A robotic thumb bends on a knuckle that itself turns on a vertical journal. Design that piece. Datum: middle of the knuckle axis; x along it, y toward the wrist, z toward the thumb's tip; mm.

- Knuckle: 3 mm pin; pulleys and spring fill x ±5.15; the link's bushes face each other at x ±6.6. The spring's leg bears at y 2.3, z −8.5. The link's eyes reach z −5.5 when it is straight, and stop on this piece about 2° past that. A 1 mm spring pin in the cheek at +x, at y 3.57, z −4.25, keys the arbor of the joint's sensor magnet.
- Rope guards: 1.5 mm pins along x, at y −2.25, z −8.4 for the knuckle and at y 6.18, z −7.53 for the guide pulley.
- Turning axis: z −7. Bushes of 10 bore lie between y 27 and 40, flanges included. A 3.5 wide gear starts at y 23.2; a 12 bore magnet, 2 wide, sits before it.
- Ropes rise beside the turning axis, at x 0.8, z −7 and x −2.6, z −6.7. The second passes a guide pulley, 2.4 wide, rope radius 4, at y 9.2, z −2.7. Four sensor wires need 1.8 mm.
- Cover: M1.6 screws at x ±5.5, z 1.8, face y 14; inside it, x ±8.9, z −13.3 to 5.3.

Overload: ropes 435 and 330 N, turning 1.9 N m, 17 N at the tip, 100 mm out. Yearly: 300.

Ropes, wires, gear and knuckle all meet here, so it is one piece of 7075: the journal is turned on bar, then the knuckle is milled on its end. A joint between them would have to carry both ropes' pull.

The journal is 10 mm with a 5 mm hole for the ropes, set slightly off centre to take both lanes, and a separate 1.8 mm hole so that the ropes can't chafe the wires. The tip load bends it with 17 × 107 = 1,820 N mm, about 21 MPa, far below the yield of 7075.

Above it a 12 mm neck carries gear and magnet. Its shoulder rests on the upper bush's flange and takes the ropes' 435 + 330 = 765 N. A flat 5.1 mm from the axis drives it; a groove at the lower end takes a circlip.

The cheeks are 1.35 mm thick, what remains between the pulleys and the link's bushes. The guide pulley runs in a slot, its pin held in a boss on one side and a rib on the other. A bar behind the knuckle takes the spring's leg. Hard anodising protects the worn faces.

CAD program (FreeCAD, mm):

```python
"""Thumb swivel."""

import math

import FreeCAD as App
import Part
from FreeCAD import Vector

THUMB_AT = (-24.5, -22.5, 117)
THUMB_OFFSET = 7
HALF = 8.6
TONGUE = 6.55
GAP = 5.2
BIG_EYE = 5.5
STOP_GAP = 0.15
PIN_D = 3
LEAD_IN = 0.3
PIN_SINK = 0.2
PRESS = 0.01
PIN_SEAT = PIN_D - PRESS
EAR_BACK = (2.3, 5.15)
EAR_TOP = -8.5
KNUCKLE_R = 7
JOINT_R = 5
IDLER_R = 4
END_PLAY = 0.05
IDLER_LANE = -2.6
GUIDE_WIDTH = 2.4
KEY_PIN, KEYS = (1, 4), {"Knuckle": (5.55, 310), "Joint": (3.55, 45)}  # a spring pin through the cheek clocks each magnet's arbor: radius, angle
GUARDS = {name: (radius + 1.7, angle) for name, radius, angle in (("knuckle", KNUCKLE_R, 212), ("thumb", KNUCKLE_R, 255), ("middle", JOINT_R, 114), ("end", JOINT_R, 215),
                                                                  ("upper guide", IDLER_R, 238), ("lower guide", IDLER_R, 198))}
GUARD_SEAT = 1.55
JOURNAL_D = 10
BLOCK_Z = (78, 89)
BUSH_FLANGE = (15, 1)
SWIVEL_BASE, SWIVEL_END, CLIP_GROOVE = (11, 14), 42.5, (40.1, 41.2)  # below the thumb's knuckle axis
SWIVEL_SHOULDER, SWIVEL_REAR = THUMB_AT[2] - BLOCK_Z[1] - BUSH_FLANGE[1], -13
SWIVEL_NECK, NECK_FLAT, CLIP_D = 12, 5.1, 9.6
ROPE_WAY, WIRE_WAY = (5, -0.6, -7.2), (1.8, 2.6, -4.8)  # separate holes down the journal: diameter, x, z
SPRING_BAR = (0.6, 4.8)
GUIDE_AT = (9.2, -2.7)
GUIDE_BOSS, GUIDE_RIB, GUIDE_REACH = (6.5, -4.7, 0.8), 0.95, 5.8  # its pin stands in a boss (y, z from and to) and a rib, across a slot
GUIDE_SLOT = [IDLER_LANE + s * (GUIDE_WIDTH / 2 + END_PLAY) for s in (-1, 1)]
CUP_SCREWS = [(-5.5, 1.8), (5.5, 1.8)]
GEAR_WIDTH = 3.5
GEAR_Z = 90.3
X, Y, Z = Vector(1, 0, 0), Vector(0, 1, 0), Vector(0, 0, 1)
SIDES = (-1, 1)


def outline(corners, origin, u, v):
    """A face through corners (u, v) or (u, v, radius)."""
    points, ends = [origin + u * c[0] + v * c[1] for c in corners], []
    for k, (p, c) in enumerate(zip(points, corners)):
        r = c[2] if len(c) > 2 else 0
        if not r:
            ends.append((p,))
            continue
        a, b = (points[k - 1] - p).normalize(), (points[(k + 1) % len(points)] - p).normalize()
        half = a.getAngle(b) / 2
        ends.append((p + a * (r / math.tan(half)), p + (a + b).normalize() * (r / math.sin(half) - r), p + b * (r / math.tan(half))))
    edges = []
    for before, corner in zip([ends[-1], *ends], ends):
        if (before[-1] - corner[0]).Length > 1e-6:
            edges.append(Part.LineSegment(before[-1], corner[0]).toShape())
        if len(corner) > 1:
            edges.append(Part.Arc(*corner).toShape())
    return Part.Face(Part.Wire(edges))


def rect(u0, u1, v0, v1, r=0):
    return [(u0, v0, r), (u1, v0, r), (u1, v1, r), (u0, v1, r)]


def side(corners, x0, x1):
    """Extrudes an outline in (y, z) from x0 to x1."""
    return outline(corners, X * x0, Y, Z).extrude(X * (x1 - x0))


def front(corners, y0, y1):
    """Extrudes an outline in (x, z) from y0 to y1."""
    return outline(corners, Y * y0, X, Z).extrude(Y * (y1 - y0))


def hole(d, start, way, depth, sink=0):
    """A hole, its mouth countersunk by sink."""
    tool = Part.makeCylinder(d / 2, depth, Vector(start), way)
    if sink:
        tool = tool.fuse(Part.makeCone(d / 2 + sink, d / 2, sink, Vector(start), way))
    return tool


def polar(radius, degrees):
    return radius * math.cos(math.radians(degrees)), radius * math.sin(math.radians(degrees))


def pin_seats(z, guard, key):
    """The holes in a tongue for a joint's pin, its rope guard and the key of its magnet."""
    holes = [hole(PIN_SEAT, (s * TONGUE, 0, z), X * -s, TONGUE, PIN_SINK) for s in SIDES]
    holes.append(hole(GUARD_SEAT, Vector(-HALF, *polar(*GUARDS[guard])) + Z * z, X, 2 * HALF))
    holes.append(hole(KEY_PIN[0], (TONGUE, *polar(*KEYS[key])), X * -1, TONGUE - GAP))
    return holes


UPPER_GUARD = Vector(-HALF, *GUIDE_AT) + Vector(0, *polar(*GUARDS["upper guide"]))


def make_thumb_swivel():
    """The thumb's knuckle on a journal that its ropes and wires pass along."""
    shoulder, (top, base), r, rear = -BIG_EYE - STOP_GAP, SWIVEL_BASE, JOURNAL_D / 2, SWIVEL_REAR
    crest, z0, z1 = GUIDE_BOSS
    cheek = [(-1, rear), (-3.7, -9.3, 1.5), (-5, -3, 4), (-5, 5, 5), (2.1, 5, 5), (6.3, z1, 3), (top, z1), (top, rear)]
    neck = SWIVEL_NECK / 2 - 0.015

    solids = [
        front([(-TONGUE, z0 - 3), (-GAP, z0 - 3), (-GAP, z0 - 1.4, 2.1), (GUIDE_SLOT[0], z0), (GUIDE_SLOT[0], z1), (-TONGUE, z1)], crest, top),
        side(rect(crest, top, z0, z1), GUIDE_SLOT[1], GUIDE_SLOT[1] + GUIDE_RIB),
    ]
    for s in SIDES:
        solids.append(side(cheek, s * GAP, s * TONGUE))
        solids.append(side(rect(-1, top, rear, shoulder), s * GAP, s * HALF))
    solids.append(front([(SPRING_BAR[0], rear), (SPRING_BAR[0], EAR_TOP), (GAP, EAR_TOP, 1.9), (GAP, shoulder), (TONGUE, shoulder), (TONGUE, rear)], EAR_BACK[0], SPRING_BAR[1]))
    plate = side(rect(top, base, rear, 5), -HALF, HALF)
    body = plate.multiFuse(solids).removeSplitter()
    body = body.common(front([(HALF, rear, 3), (HALF, 5, 2.6), (-HALF, 5, 2.6), (-HALF, rear, 3)], -6, base))

    profile = [(0, base), (neck, base), (neck, SWIVEL_SHOULDER), (r, SWIVEL_SHOULDER), (r, CLIP_GROOVE[0]),
               *((CLIP_D / 2, y) for y in CLIP_GROOVE), (r, CLIP_GROOVE[1]), (r, SWIVEL_END - LEAD_IN), (r - LEAD_IN, SWIVEL_END), (0, SWIVEL_END)]
    axis = Vector(0, 0, -THUMB_OFFSET)
    body = body.fuse(outline(profile, axis, X, Y).revolve(axis, Y, 360)).removeSplitter()

    cuts = pin_seats(0, "thumb", "Knuckle")
    cuts.append(hole(PIN_SEAT, (-TONGUE, *GUIDE_AT), X, TONGUE))
    cuts.append(hole(GUARD_SEAT, UPPER_GUARD, X, HALF))
    cuts.append(front(rect(*GUIDE_SLOT, GUIDE_AT[1] - GUIDE_REACH, GUIDE_AT[1] + GUIDE_REACH, GUIDE_WIDTH / 2), crest, base + 0.1))
    for d, x, z in ROPE_WAY, WIRE_WAY:
        cuts.append(hole(d, (x, SWIVEL_END, z), Y * -1, SWIVEL_END - top, PIN_SINK))
    cuts.append(front(rect(-r, r, rear - 1, -THUMB_OFFSET - NECK_FLAT), THUMB_AT[2] - GEAR_Z - GEAR_WIDTH, SWIVEL_SHOULDER))  # the flat that the gear drives
    for x, z in CUP_SCREWS:
        cuts.append(hole(1.6, (x, base, z), Y * -1, base - top))
    for tool in cuts:
        body = body.cut(tool)
    return body.removeSplitter()


result = make_thumb_swivel()
Part.show(result)
```
